- Fixed axle for a band roller in the drive-end block of a linear module.
- The roller has an 8.25 mm bore and a hub 22.5 mm long. The band pulls it toward the frame with about 41 N.
- The block has a pocket 23 mm wide for the roller. On each side of it is a seat 8 mm long and 8.2 mm wide, open toward the frame. The seats' outer corners have a radius of 2.2 mm.
- The floor of each seat lies 2.5 mm behind the roller's axis and has an M3 thread, 6.5 mm deep, 15.2 mm from the pocket's middle. The axle must be fixed from the open side, must not turn, and nothing may stand in the roller's way.
- It runs without grease, in air that may be damp.
- 2,000 a year.

A dry plastic roller wants a smooth surface that does not rust, so I part the axle from bright 8 mm stainless bar and leave the running surface as drawn. It is 37 mm long, which leaves 1 mm between each end and the end of its seat. Its ends have 1 mm chamfers, which clear the seats' rounded corners by 0.09 mm. With chamfers of only 0.5 mm they would overlap those corners by about 0.01 mm, and the axle would not drop in freely.

Both ends are milled to flats 5 mm thick. The rear flat rests on the seat's floor, 2.5 mm behind the axis, which places the roller and stops the axle from turning. The front flat gives a screw head a level face. A 3.4 mm hole through each end, 15.2 mm from the middle, takes an M3 screw from the open side.

Between the flats 22.5 mm stays round, the length of the roller's hub. Strength is no issue: 41 N at the middle of a 30.4 mm span bends it to about 312 / 50 = 6 MPa.

The model, in CadQuery:

```python
"""Axle."""

import cadquery as cq

CLEAR = {3: 3.4, 4: 4.5, 5: 5.5, 6: 6.6}
AXLE_EDGE = 1  # the end chamfers clear the rounded corners of the block's seats
POCKET_W = 23
ROLLER_PLAY = 0.25
AXLE_D, AXLE_L, AXLE_FLATS, AXLE_SCREW_Y = 8, 37, 5, 15.2
HUB_L = POCKET_W - 2 * ROLLER_PLAY

hole = CLEAR[3]

flats = (
    cq.Workplane("XZ")
    .rarray(AXLE_D, AXLE_L, 2, 2)
    .rect(AXLE_D - AXLE_FLATS, AXLE_L - HUB_L)
    .extrude(AXLE_D, both=True)
)
screw_holes = (
    cq.Workplane("YZ")
    .pushPoints([(0, AXLE_SCREW_Y), (0, -AXLE_SCREW_Y)])
    .circle(hole / 2)
    .extrude(AXLE_D, both=True)
)

axle = (
    cq.Workplane("XY")
    .cylinder(AXLE_L, AXLE_D / 2)
    .edges("%CIRCLE")
    .chamfer(AXLE_EDGE)
    .cut(flats)
    .cut(screw_holes)
)

result = axle
```
